Between the door and the removable side panel of a rack cabinet, a post closes the corner. Measure inward from its side face, rearward from its front and up from the underside of the cabinet's base. The door's hinge axis lies 9 mm in and 13 mm in front, and the leaf's face, 10 mm off that axis, must swing past 180 degrees. If the door is hung the other way, its buffers press on the post's front 9.5 mm in, and its latch cam reaches behind to 6 mm from the side face and needs at least 8 mm of hold. The base's wall and an upright tube both lie 1.5 mm in. The roof's side wall lies outside, against the post's side face, and reaches down to 1,898.5 mm. The base's lip ends 38 mm up, and the roof's lip begins at 1,911.5 mm, with the roof sheet at 1,940. The side panel starts 157 mm back, with edges 21.3 mm deep; its 14 × 4 mm latch bolt enters 11.5 mm in, at 1,636.5 mm. Rail beams are fixed 23 mm in. Yearly need: 6,000.

The post is one folded strip of 1.5 mm DC01. Its 156 mm web forms the cabinet's side and leaves a 1 mm seam to the panel. At the front a 16 mm flange turns inward, which gives the buffers a flat face and the cam 10 mm of hold. The corner's 3.5 mm outside radius matters: the leaf's face meets it only at about 200 degrees.

At the back the sheet steps in 23 mm and ends in an 18 mm lip. The panel's edge closes against the lip's outside, and the beams are welded to its inside. A slot of 16 × 5 mm in the step takes the latch bolt with half a millimetre or more all round.

The folded section stops at the lips of base and roof, but the flat web runs on from 0 to 1,938 mm. These laps take the spot welds to both. Holes are punched before folding, and the coat follows welding.

The model, in CadQuery:

```python
"""Hinge post."""

import cadquery as cq

BEND_R = 2  # inside radius, or the thickness if that is more
DOOR_H = 1868
DOOR_D = 19
DOOR_GAP = 4
HEAD_GAP = 3.5
BUSH_T = 2
DEPTH = 800
CABINET_T = 1.5
CASTOR_H = 70
BASE_H = 38
TOP_FACE = 30
TOP_SIDE = 43
DOOR_Z = CASTOR_H + BASE_H + BUSH_T + DOOR_H / 2
ROOF_Z = DOOR_Z + DOOR_H / 2 + HEAD_GAP + TOP_FACE
GRIP = DOOR_D + DOOR_GAP + CABINET_T  # from an outer face to the face that a cam bears on
PANEL_W = 440
PANEL_H = ROOF_Z - TOP_SIDE - 2 - CASTOR_H
PANEL_SEAM = 1
POST_FRONT = DEPTH / 2 - DOOR_D - DOOR_GAP
POST_W, POST_L = POST_FRONT - PANEL_W / 2 - PANEL_SEAM, ROOF_Z - CABINET_T - BEND_R - CASTOR_H
POST_FLANGE, POST_D, POST_LIP = 16, GRIP - CABINET_T, 18
LATCH_Z = CASTOR_H + PANEL_H - 260
BOLT_W = 14
BOLT_T = 4
BOLT_DEEP = 11.5


def bend_r(t):
    return max(BEND_R, t)


def bend(t):
    """How far a square bend reaches in from the outer faces."""
    return bend_r(t) + t


def make_hinge_post():
    """Its foot on y = 0; the flanges stand between the lips that carry the hinge pins."""
    t, clear = CABINET_T, ROOF_Z - TOP_FACE - CASTOR_H - BASE_H
    mid = BASE_H + clear / 2
    post = (
        cq.Workplane("XZ", origin=(0, mid, 0))
        .polyline([
            (0, -POST_FLANGE), (0, 0), (POST_W, 0), (POST_W, t - POST_D),
            (POST_W + POST_LIP, t - POST_D), (POST_W + POST_LIP, -POST_D),
            (POST_W - t, -POST_D), (POST_W - t, -t), (t, -t), (t, -POST_FLANGE),
        ])
        .close()
        .extrude(clear / 2, both=True)
    )
    for x, z, r in [
        (0, 0, bend(t)), (t, -t, bend_r(t)),
        (POST_W, 0, bend(t)), (POST_W - t, -t, bend_r(t)),
        (POST_W - t, -POST_D, bend(t)), (POST_W, t - POST_D, bend_r(t)),
    ]:
        post = post.edges("|Y").edges(cq.selectors.NearestToPointSelector((x, mid, z))).fillet(r)

    # laps for the spot welds to base and top cover
    laps = cq.Workplane("XY", origin=(POST_W / 2, POST_L / 2, 0)).box(
        POST_W - 2 * bend(t), POST_L, t, centered=(True, True, False)
    ).translate((0, 0, -t))
    slot = cq.Workplane("XY", origin=(POST_W, LATCH_Z - CASTOR_H, -BOLT_DEEP)).box(
        2 * t, BOLT_W + 2, BOLT_T + 1
    )
    return post.union(laps).cut(slot)


result = make_hinge_post()
```
